A robot joint has one planetary stage. The sun has 12 teeth, the carrier is the output, and the ratio must be 7.75. This part is the stationary internal gear. Heights are from the gear room's floor.

- Three planets: 34 teeth, module 0.5, 20°, profile shift +0.5, tip diameter 18.4 mm, axes 11.9 mm from the joint's axis. Their faces lie from 0.35 to 8.35 mm, and they enter from the open end.
- Housing tube: 45 mm bore, 48 mm outside; the floor is flat from 42 mm diameter outward. Three slots, 6 mm wide and 120° apart, go through its wall from 5.5 mm up to the open end. Their corners at the bore are rounded to 1 mm.
- The stator surrounds the tube at 48 mm.
- A cover closes the room at 8.8 mm.
- Reaction torque: 5.2 N m steady, 14.8 N m for 1 s.
- Greased for life; 10,000 a year.

The ratio fixes the teeth: 12 x (7.75 - 1) = 81. The plain centre distance would be (81 - 34) x 0.25 = 11.75 mm. A profile shift of 0.8 adds about (0.8 - 0.5) x 0.5 = 0.15 mm and meets the planets at 11.9 mm.

The outside is 44.98 mm, to slide into the bore. That leaves 1.29 mm of steel behind the tooth roots. Such a thin ring would distort in quenching, so I turn it from 42CrMo4 tube that is hardened and tempered as sold, and broach the teeth last.

Three ears at the cover's end, 5.96 mm wide and 3 mm long, sit near the bottom of the slots. They reach 47.6 mm diameter, which stays inside the stator. At the peak each takes 14.8 / (3 x 0.0231) = 213 N. Their roots have the slots' 1 mm radius.

The part is 8.8 mm long, so the cover holds it down. A 0.4 mm chamfer leads the planets in. It starts at 8.4 mm, just past their faces, so no tooth width is lost.

The part in CadQuery (millimetres):

```python
"""Ring gear. It slides into the tube, where its ears take the torque."""

import math
import cadquery as cq

EDGE = 0.3  # lead-in and edge break
BOND_PLAY = 0.02  # play of a seat that retaining compound holds
GEAR_FLOOR_Z = 7
RING_SEAT_D = 45
MODULE, PRESSURE_ANGLE, BACKLASH = 0.5, 20, 0.02
RING_TEETH = 81
RING_SHIFT = 0.8
RING_TIP_D = 40.3
RING_ROOT_D = 42.4
PLANET_W, PLANET_FLOAT = 8, 0.1
WASHER_T = 0.3
EARS = 3
EAR_AT = 20
EAR_W = 6
EAR_D = 47.6
EAR_L = 3
EAR_R = 1
EAR_PLAY = 0.04
RING_LEAD = 0.4  # chamfer on the ring gear's teeth
CARRIER_PLATE_Z = GEAR_FLOOR_Z + 2 * WASHER_T + PLANET_W + PLANET_FLOAT
END_GAP = 0.1  # between the carrier's posts and the bearing in the cover
COVER_Z = CARRIER_PLATE_Z + END_GAP
RING_L = COVER_Z - GEAR_FLOOR_Z


def polar(r, degrees):
    return r * math.cos(math.radians(degrees)), r * math.sin(math.radians(degrees))


def half_section(points):
    """A half section through (diameter, z) corners, to revolve about the axis."""
    return cq.Workplane("XZ").polyline([(d / 2, z) for d, z in points]).close()


def tooth_flanks(teeth, shift, inner_d, outer_d, thinning):
    """Points on the rising and the falling involute of each tooth of the outline that is cut out of the ring.
    These teeth are the ring's gaps; the first points along +x."""
    involute = lambda a: math.tan(a) - a
    alpha = math.radians(PRESSURE_ANGLE)
    base = MODULE * teeth / 2 * math.cos(alpha)
    at_base = (math.pi / 2 + 2 * shift * math.tan(alpha) - thinning / MODULE) / teeth + involute(alpha)
    radii = [(inner_d + (outer_d - inner_d) * k / 4) / 2 for k in range(5)]
    flank = [(r, math.degrees(at_base - involute(math.acos(min(base / r, 1))))) for r in radii]
    return [[polar(r, 360 * k / teeth + side * half) for r, half in flank[::-side]] for k in range(teeth) for side in (-1, 1)]


def toothed(flanks):
    """The outline of a gear or spline: its flanks, joined by tip and root arcs."""
    outline = cq.Workplane("XY")
    for flank, following in zip(flanks, flanks[1:] + flanks[:1]):
        end = following[0]
        outline = outline.spline(flank).radiusArc(end, -math.hypot(*end))
    return outline.close()


RING_FLANKS = tooth_flanks(RING_TEETH, RING_SHIFT, RING_TIP_D, RING_ROOT_D, -BACKLASH)


def eared(d, width, tip_d, length):
    """A circle with the ring gear's three ears, or with their slots."""
    return (
        cq.Workplane("XY")
        .polarArray(0, 0, 360, EARS)
        .box(tip_d, width, length, centered=(False, True, False))
        .intersect(cq.Workplane("XY").circle(tip_d / 2).extrude(length))
        .union(cq.Workplane("XY").circle(d / 2).extrude(length))
        .edges("|Z")
        .filter(lambda e: abs(2 * math.hypot(e.Center().x, e.Center().y) - d) < 1e-5)
        .fillet(EAR_R)
        .rotate((0, 0, 0), (0, 0, 1), EAR_AT)
    )


outside = RING_SEAT_D - BOND_PLAY
ring = (
    half_section([(0, 0), (outside - 2 * EDGE, 0), (outside, EDGE), (outside, RING_L - EAR_L), (0, RING_L - EAR_L)])
    .revolve(360, (0, 0), (0, 1))
    .union(eared(outside, EAR_W - EAR_PLAY, EAR_D, EAR_L).translate((0, 0, RING_L - EAR_L)))
    .cut(toothed(RING_FLANKS).extrude(RING_L))
)
# lead-in of the teeth
lead_z = RING_L - RING_LEAD - EDGE
lead_in = half_section(
    [(0, lead_z), (RING_TIP_D - 2 * EDGE, lead_z), (RING_TIP_D + 2 * RING_LEAD, RING_L), (0, RING_L)]
).revolve(360, (0, 0), (0, 1))

result = ring.cut(lead_in)
```
